Two cameras, a rangefinder and their processor sit on a flat 2 mm bench inside a gimbal's ball, and give off 6 W. This rear half of the ball carries the bench and has to bring that heat to the outside air. From the ball's centre, with x across and z up: the ball is 61 mm in radius and parts in the plane through its centre. The bench's back lies 16 mm behind that plane, with M2 screws at x = ±22, z = 30 and x = ±30, z = -30. The front half has screw bosses at x = ±38, z = ±40 for screws from behind. At each side, 47 mm out, a cheek is held on a 67 mm circle by six screws, three of them M2 and in this half, round a 40 mm opening. It works outdoors, and keeping it light helps the drives. 150 a year.

Heat settles the material. Four posts bring the 6 W to the shell, and plastic wouldn't spread it from there. Aluminium uses the whole exposed surface, about 0.018 m². At 10 W/m²K in still air it runs some 33 K above the surroundings.

I cast it in A356 by the lost-wax process, which gives a 1.5 mm wall and keeps the part light. Posts, bosses and ribs all run out toward the open side, so the wax die simply parts on the rim.

The posts are 7 mm thick, for heat as well as strength, and end 16 mm behind the parting plane with M2 threads 5 mm deep. The screws to the front half sit in four 5.2 mm wide notches, on seats 10 mm behind the plane, so their heads lie below the ball's surface. At each side three bosses are tapped M2 for the cheek. All holes are drilled in a jig, and the outside is painted.

The model, in FreeCAD:

```python
"""Ball rear."""

import math
import FreeCAD as App
import Part
from FreeCAD import Vector

BALL_R = 61
BALL_SIDE = 47
BALL_REAR_WALL, BALL_BOSS, BENCH_POST_D, POST_THREAD_L = 1.5, (5.6, 6), 7, 5
CHEEK_CUP_D = (36, 40)
CHEEK_SCREW_R = 33.5
BALL_SCREWS, BALL_SCREW_SEAT, BALL_SCREW_NOTCH = [(x, z) for x in (-38, 38) for z in (-40, 40)], 10, 5.2
BENCH_Y, BENCH_T, BENCH_POSTS = 14, 2, [(-22, 30), (22, 30), (-30, -30), (30, -30)]
PITCH = {2: 0.4, 2.5: 0.45, 3: 0.5, 4: 0.7}
TAPPING_CLEAR = 2.5
FORE = Vector(0, -1, 0)


def polar(r, angle):
    return r * math.cos(math.radians(angle)), r * math.sin(math.radians(angle))


def circle_of(d, count=4, start=45):
    return [polar(d / 2, start + k * 360 / count) for k in range(count)]


def bore(shape, places, d, depth):
    """Holes that run down from each place, a point and the way it faces."""
    return shape.cut([Part.makeCylinder(d / 2, depth, point, way * -1) for point, way in places])


def tapped(shape, places, d, length):
    """Blind threads, with the core hole running on for three pitches."""
    shape = bore(shape, places, d, length)
    return bore(shape, places, d - PITCH[d], length + 3 * PITCH[d])


CHEEK_SCREWS = circle_of(2 * CHEEK_SCREW_R, 6, 30)
REAR_BOSSES = [(Vector(s * BALL_SIDE, y, z), Vector(s, 0, 0)) for s in (-1, 1) for z, y in CHEEK_SCREWS if y > 0]


def ball_body(inset):
    # poles on the x axis and the seam at the front, clear of the rear half
    ball = Part.makeSphere(BALL_R - inset)
    ball = ball.rotated(Vector(0, 0, 0), Vector(0, 1, 0), 90).rotated(Vector(0, 0, 0), Vector(1, 0, 0), -90)
    side, reach = BALL_SIDE - inset, BALL_R + 1
    return ball.common(Part.makeBox(2 * side, 2 * reach, 2 * reach, Vector(-side, -reach, -reach)))


POST_ENDS = [(Vector(x, BENCH_Y + BENCH_T, z), FORE) for x, z in BENCH_POSTS]
BALL_SCREW_HOLES = [(Vector(x, 0, z), FORE) for x, z in BALL_SCREWS]


def screw_slots(width, y, length):
    """Slots that run outward from the ball's four screws."""
    slots = []
    for x, z in BALL_SCREWS:
        near, far = Vector(x, y, z), Vector(1.2 * x, y, 1.2 * z)
        size = math.hypot(x, z)
        along = Vector(x / size, 0, z / size) * (width / 2)
        across = Vector(-z / size, 0, x / size) * (width / 2)
        wire = Part.Wire([
            Part.LineSegment(near + across, far + across).toShape(),
            Part.Arc(far + across, far + along, far - across).toShape(),
            Part.LineSegment(far - across, near - across).toShape(),
            Part.Arc(near - across, near - along, near + across).toShape(),
        ])
        slots.append(Part.Face(wire).extrude(Vector(0, length, 0)))
    return slots


def ball_rear_bodies():
    """The casting's outside, and its room, in which posts, bosses and ribs all run out toward the open side."""
    width, depth = BALL_BOSS
    reach = BALL_R + 1
    outside = ball_body(0).common(Part.makeBox(2 * reach, reach, 2 * reach, Vector(-reach, 0, -reach)))
    outside = outside.cut(screw_slots(BALL_SCREW_NOTCH, BALL_SCREW_SEAT, BALL_R))

    room = bore(ball_body(BALL_REAR_WALL), POST_ENDS, BENCH_POST_D, BALL_R)
    room = room.cut(screw_slots(BALL_SCREW_NOTCH + 2 * BALL_REAR_WALL, -BALL_R, 2 * BALL_R))
    room = room.cut([
        Part.makeBox(2 * depth, BALL_R, width, point - Vector(depth, width / 2, width / 2))
        for point, way in REAR_BOSSES
    ])
    cup = Part.makeCylinder(CHEEK_CUP_D[1] / 2 + 0.2, 2 * BALL_SIDE + 2, Vector(-BALL_SIDE - 1, 0, 0), Vector(1, 0, 0))
    return outside, room.fuse(cup)


outside, room = ball_rear_bodies()
rear = outside.cut(room)
rear = bore(rear, BALL_SCREW_HOLES, TAPPING_CLEAR, BALL_SCREW_SEAT)
rear = bore(rear, REAR_BOSSES, 2, BALL_BOSS[1])
rear = tapped(rear, POST_ENDS, 2, POST_THREAD_L)

result = rear.removeSplitter()
Part.show(result)
```
